- Ties the fixed end of a divider's adjusting screw to one leg, and turns in that leg as the tool opens.
- Datum: the leg's front face, on the axis of a 4 mm hole. The leg is hardened steel, 3 mm thick.
- The M4 x 0.7 screw crosses the hole's axis at a right angle, 4.7 mm in front of the face. It must not turn or pull out.
- Swivel: 21°, free but without a loose feel.
- Worst load: 410 N along the screw.
- With the tool shut, a similar post's head comes within 7 mm of the axis.
- It should not come apart in service.
- 20,000 a year, for oily and sometimes damp workshops.

A load of 410 N acting 4.7 mm off the leg tries to tip the post, so it needs a broad head in front and a retaining head behind. The front head is 8 mm in diameter and 7.8 mm high. An M4 hole right through it gives 8 mm of thread, two diameters. Thread-locking compound keeps the screw from turning in it.

The shank is 3.9 mm in the 4 mm hole and 3.1 mm long, so 0.1 mm of end play lets it swivel. The tail is riveted to 5.6 mm across and 0.8 mm thick. A 2.2 mm bore keeps the tail hollow, so riveting doesn't swell the shank in its hole.

The tipping moment, 1,930 N mm, is taken between the rims of the two heads, 6.5 mm apart: about 300 N, and about 200 MPa where the hollow tail begins. The tail's thin rim is to be tested at this load.

C10C can be cold headed and is soft enough to rivet. The post is cross drilled, tapped and nickel plated before assembly.

CAD program (OpenSCAD, mm):

```openscad
// Anchor post.

$fn = 96;

EDGE = 0.3;  // broken edges
LEG_T = 3;  // ground on both faces
POST_HOLE = 4;
POST_D = 8;
// heights of the head and of the cross hole's axis, from the leg's front face
POST_H = 7.8;
SCREW_OFF = 4.7;
// swivels in the leg
SHANK_D = POST_HOLE - 0.1;
SHANK_L = LEG_T + 0.1;
// rolled over against a depth stop, which leaves the end play
RIVET_D = 5.6;
RIVET_H = 0.8;
// the tail is hollow, so that riveting doesn't swell the shank
RIVET_BORE = 2.2;
RIVET_STOCK = 2;
THREAD = 4;
riveted = true;
bore = THREAD;

shank_l = riveted ? SHANK_L : SHANK_L + RIVET_STOCK;
eps = 0.01;

module post_profile() {
    r = POST_D / 2;
    polygon([
        [0, 0], [r - EDGE, 0], [r, EDGE],
        [r, POST_H - EDGE], [r - EDGE, POST_H], [0, POST_H]
    ]);
}

module shank_profile() {
    translate([0, -shank_l])
        square([SHANK_D / 2, shank_l + EDGE]);
}

module rivet_profile() {
    fillet = RIVET_H / 2;
    translate([0, -SHANK_L])
        mirror([0, 1])
            hull() {
                square([RIVET_D / 2, RIVET_H - fillet]);
                square([RIVET_D / 2 - fillet, RIVET_H]);
                translate([RIVET_D / 2 - fillet, RIVET_H - fillet])
                    circle(r = fillet);
            }
}

module post() {
    difference() {
        rotate_extrude() {
            post_profile();
            shank_profile();
            if (riveted) rivet_profile();
        }

        // hollow tail
        translate([0, 0, -SHANK_L - RIVET_STOCK - eps])
            cylinder(d = RIVET_BORE, h = RIVET_STOCK + eps);

        // cross hole
        translate([0, 0, SCREW_OFF])
            rotate([0, 90, 0])
                cylinder(d = bore, h = 2 * POST_D, center = true);
    }
}

post();
```
